The stator core of this servo motor is closed by a ring, stacked 50 mm long and pressed axially over an inner star of twelve teeth. Your part is one sheet of that ring.

From the axis: the teeth are 6.5 mm wide and end at 34.525 mm, and the ring has to grip them there. Between the teeth lie coil bobbins, whose outer cheeks reach 33.9 mm and stand 8.1 mm either side of each tooth's centre line. An earthing spring pin, 1.54 mm across, enters the rear of the stack at a radius of 39.2 mm, 67 degrees from a tooth.

The resin housing leaves room out to 38.5 mm on flats and diagonals, and to 42 mm at the pin. Half a pole's flux, 0.22 mWb, runs round the ring at 250 Hz. We build 50,000 motors a year.

The flux alternates at 250 Hz, which calls for 0.35 mm M270-35A. The sheet is stamped: first the opening with its seats and the pin's hole, then the interlocks, then the outline with the pin's ear.

The ring is 76 mm across. Twelve seats, 6.54 mm wide with floors at 34.5 mm, take the teeth with 0.02 mm of play at each flank and a press of 0.025 mm at the end. Beside each seat a flat at 34 mm clears the bobbin's cheek by 0.1 mm.

The ring is thinnest at the ends of these flats, 3.0 mm. There 0.22 mWb over 50 mm gives about 1.5 T, which the steel carries without heavy saturation.

The pin passes 0.4 mm outside the ring, where its hole takes nothing from that thin section, so it gets an ear of its own, 3.8 mm wide, with 1.15 mm of steel beside a 1.5 mm hole. Six pegs of 1.2 mm, each behind a tooth, lock the sheets together.

The part in CadQuery (millimetres):

```python
"""Yoke lamination."""

import math
import cadquery as cq

SLOTS = 12
STATOR_SHEET = 0.35
CORE_D = 76
TOOTH_W = 6.5
YOKE_FLAT = 34
TOOTH_END = 34.5
TOOTH_PLAY = 0.02
PEG_H = 0.2
YOKE_PEG = (1.2, 36.2, 6)
CORE_PIN_R = 39.2
CORE_PIN_ANGLE = 67
CORE_PIN_D = 1.5
EAR_W = 3.8
EAR_R = 0.5
BOBBIN_PLAY = 0.1
OUTER_CHEEK = 8.1


def polar(r, degrees):
    return r * math.cos(math.radians(degrees)), r * math.sin(math.radians(degrees))


CORE_PIN_AT = polar(CORE_PIN_R, CORE_PIN_ANGLE)


def eared_disc(radius, width, root, thickness):
    """A disc with an ear round the core's earth pin."""
    ear = (
        cq.Workplane("XY")
        .transformed(rotate=(0, 0, CORE_PIN_ANGLE))
        .center(CORE_PIN_R - width / 2, 0)
        .slot2D(2 * width, width)
        .extrude(thickness)
    )

    def at_root(edge):
        c = edge.Center()
        return abs(math.hypot(c.x, c.y) - radius) < 0.01 and math.dist((c.x, c.y), CORE_PIN_AT) < width

    return (
        cq.Workplane("XY")
        .circle(radius)
        .extrude(thickness)
        .union(ear)
        .edges("|Z")
        .filter(at_root)
        .fillet(root)
    )


def lamination(sheet, thickness, pegs):
    """One sheet, with pegs above and pits below that lock it to its neighbours."""
    # The die presses each peg 0.01 tight into the next pit; here they are size on size
    # This sheet has a strip of its own, and the disc from its opening is scrap
    d, r, count = pegs
    places = cq.Workplane("XY").polarArray(r, 0, 360, count)
    return (
        sheet
        .union(places.circle(d / 2).extrude(thickness + PEG_H))
        .cut(places.circle(d / 2).extrude(PEG_H))
    )


def around(half, count):
    """A closed outline from the corners of half a pitch, mirrored about x and repeated."""
    pitch = [(x, -y) for x, y in half[::-1]] + half
    out = []
    for k in range(count):
        c, s = polar(1, k * 360 / count)
        out += [(x * c - y * s, x * s + y * c) for x, y in pitch]
    return out


YOKE_OUTLINE = around([(TOOTH_END, TOOTH_W / 2 + TOOTH_PLAY), (YOKE_FLAT, TOOTH_W / 2 + TOOTH_PLAY), (YOKE_FLAT, OUTER_CHEEK + BOBBIN_PLAY)], SLOTS)

sheet = (
    eared_disc(CORE_D / 2, EAR_W, EAR_R, STATOR_SHEET)
    .cut(cq.Workplane("XY").polyline(YOKE_OUTLINE).close().extrude(STATOR_SHEET))
    .cut(cq.Workplane("XY").pushPoints([CORE_PIN_AT]).circle(CORE_PIN_D / 2).extrude(STATOR_SHEET))
)

result = lamination(sheet, STATOR_SHEET, YOKE_PEG)
```
